Half of a fixed wheel axle, on the brake side of a 3 t drive wheel. It must reach past three planet gears to the other half.

Stations are from the tread's middle, positive toward the motor; angles from the floor direction.
- Fork cradle: 140 mm wide, −75 to −60, 15 kN. Three M10 screws enter from the brake side at radius 45, 60°/180°/300°.
- Wheel bearing: 140 mm bore, −55 to −31.
- Seal lip: 160 mm, −30 to −20; it is slid on from the brake end.
- Input shaft: 19 mm, in a bearing 40 mm outside, −67 to −55. A 40 mm pilot fills the bore outside it.
- Planets: 76 mm across, between −20 and 12, radius 54, 60°/180°/300°, on 20 mm pins entering 16 mm. The sun is 40 mm across.
- Other half: meets at 12; M10 threads at radius 57, 0°/120°/240°. Bending there: 610 N m. It carries a second wheel bearing, 140 mm bore, 12 to 36, whose inner ring stops against this half.
- 200 a year.

The planets leave only the gaps between them for a link to the other half. I turn one piece from quenched and tempered 42CrMo4 bar, 87 mm long, with a 148 mm drum at the gear end. Three 80 mm pockets milled into the drum give each planet 2 mm all round and leave three posts.

Each post has an M10 hole with at least 10 mm of steel round it. The wheel's load presses the post at 0° shut and pulls at the other two, 1.5 × 57 = 85.5 mm away. The 610 N m so adds 610 / (2 × 0.0855) = 3.6 kN to each of their screws, well below the 40 kN or so that tightening gives it. The screw heads are sunk 11 mm, below the face that seats in the fork.

The outside steps from 139.9 mm, where the bearing slides over, to its 140 mm seat. A cone then leads the seal's lip up to the ground 160 mm land. Pin holes are 17.5 mm deep, so a pin never bottoms. The mount screws get 19 mm of thread.

The model, in CadQuery:

```python
"""Stub axle. The axle half on the brake side. Its three posts reach between the planets to the other half.

The solid's z = 0 is its brake end, station -75; z points toward the motor, and x toward the floor.
"""

import math
import cadquery as cq


class Gear:
    def __init__(self, module, teeth, backlash):
        self.module, self.teeth, self.backlash = module, teeth, backlash


class Bearing:
    def __init__(self, bore, outside, width):
        self.bore, self.outside, self.width = bore, outside, width


PITCH = {3: 0.5, 5: 0.8, 6: 1, 8: 1.25, 10: 1.5}
TAP_DRILL = {3: 2.5, 5: 4.2, 6: 5, 8: 6.8, 10: 8.5}
CLEARANCE = {3: 3.4, 5: 5.5, 6: 6.6, 8: 9, 10: 11}
COUNTERBORE = {5: 9.5, 6: 11, 8: 14, 10: 18}
WIDE_SLIP = 0.1
EDGE, LEAD_IN = 0.5, 1
FORK_X = 2.5
FORK_GAP = 125
BRAKE_CHEEK_X = FORK_X - FORK_GAP / 2
STUB_POCKET = 15
WHEEL_W = 110
HUB_X = -WHEEL_W / 2
MAIN = Bearing(140, 190, 24)  # 61928-2RS, with C3 clearance for its tight seat in the wheel
STUB_SEAL, STUB_CONE = Bearing(160, 180, 10), (153, 6)  # shuts the gear case behind that bearing; ISO 6194 lead-in of 30 degrees
SUN_2 = Gear(2, 18, 0.1)
PLANET_2 = Gear(2, 36, 0.08)
RING_2_X = -20
RING_2_W = 32
JOINT_X = RING_2_X + RING_2_W  # where the axle halves meet
PIN_2_HOLE = 20
PIN_2_STUB = 16
PLANET_ANGLES, POST_ANGLES = (60, 180, 300), (0, 120, 240)
STUB_X = BRAKE_CHEEK_X - STUB_POCKET
STUB_SHOULDER, STUB_BORE, STUB_ROOM, PLANET_ROOM = 148, 34, 68, 80
AXLE_BOLT_R = 57
AXLE_BOLT_SINK = 11
MOUNT_PILOT_L = 8
MOUNT_SCREW_R = 45
MOUNT_THREAD = 19
SHAFT_BEARING = Bearing(17, 40, 12)
SHAFT_BEARING_X = STUB_X + MOUNT_PILOT_L


def pitch_radius(gear):
    return gear.module * gear.teeth / 2


def polar(radius, angles):
    return [(radius * math.cos(math.radians(a)), radius * math.sin(math.radians(a))) for a in angles]


ORBIT_2 = pitch_radius(SUN_2) + pitch_radius(PLANET_2)
PINS_2_AT = polar(ORBIT_2, PLANET_ANGLES)
AXLE_BOLTS_AT, MOUNT_SCREWS_AT = polar(AXLE_BOLT_R, POST_ANGLES), polar(MOUNT_SCREW_R, PLANET_ANGLES)


def profile(origin, *corners):
    """The (radius, z) points of a turned section, from its corners (diameter, station, chamfer if any)."""
    sharp, points = [(c[0] / 2, c[1] - origin) for c in corners], []
    for k, (corner, p) in enumerate(zip(corners, sharp)):
        if len(corner) == 2:
            points.append(p)
            continue
        for q in (sharp[k - 1], sharp[(k + 1) % len(sharp)]):
            share = corner[2] / math.dist(p, q)
            points.append((p[0] + share * (q[0] - p[0]), p[1] + share * (q[1] - p[1])))
    return points


def tapped(body, points, size, depth, drilled=None):
    """A blind thread, drilled three pitches deeper where there is room."""
    return (
        body.pushPoints(points).circle(size / 2).cutBlind(-depth)
        .pushPoints(points).circle(TAP_DRILL[size] / 2).cutBlind(-(drilled or depth + 3 * PITCH[size]))
    )


def counterbored(body, points, size, sink):
    return body.pushPoints(points).cboreHole(CLEARANCE[size], COUNTERBORE[size], sink)


MAIN_END = HUB_X + MAIN.width
SHAFT_BEARING_END = SHAFT_BEARING_X + SHAFT_BEARING.width
STUB_AXLE = profile(STUB_X, (SHAFT_BEARING.outside, STUB_X, LEAD_IN), (MAIN.bore - WIDE_SLIP, STUB_X, LEAD_IN), (MAIN.bore - WIDE_SLIP, HUB_X - 1), (MAIN.bore, HUB_X),
                    (MAIN.bore, MAIN_END), (STUB_CONE[0], MAIN_END), (STUB_SEAL.bore, MAIN_END + STUB_CONE[1]), (STUB_SEAL.bore, RING_2_X), (STUB_SHOULDER, RING_2_X),
                    (STUB_SHOULDER, JOINT_X, EDGE), (STUB_ROOM, JOINT_X, EDGE), (STUB_ROOM, RING_2_X),
                    (STUB_BORE, RING_2_X, EDGE), (STUB_BORE, SHAFT_BEARING_END), (SHAFT_BEARING.outside, SHAFT_BEARING_END))
PIN_HOLE_ROOM = 1.5  # a pin stops this far short of its hole's end

floor = RING_2_X - STUB_X
brake_end = cq.Workplane(cq.Plane(origin=(0, 0, 0), xDir=(1, 0, 0), normal=(0, 0, -1)))

axle = (
    cq.Workplane("XZ").polyline(STUB_AXLE).close().revolve(360, (0, 0, 0), (0, 1, 0))
    .copyWorkplane(cq.Workplane("XY", origin=(0, 0, floor)))
    .pushPoints(PINS_2_AT).circle(PLANET_ROOM / 2).cutBlind(RING_2_W)
    .pushPoints(PINS_2_AT).circle(PIN_2_HOLE / 2).cutBlind(-(PIN_2_STUB + PIN_HOLE_ROOM))
    .copyWorkplane(brake_end)
)
axle = counterbored(axle, AXLE_BOLTS_AT, 10, AXLE_BOLT_SINK)
axle = tapped(axle, MOUNT_SCREWS_AT, 10, MOUNT_THREAD)

result = axle
```
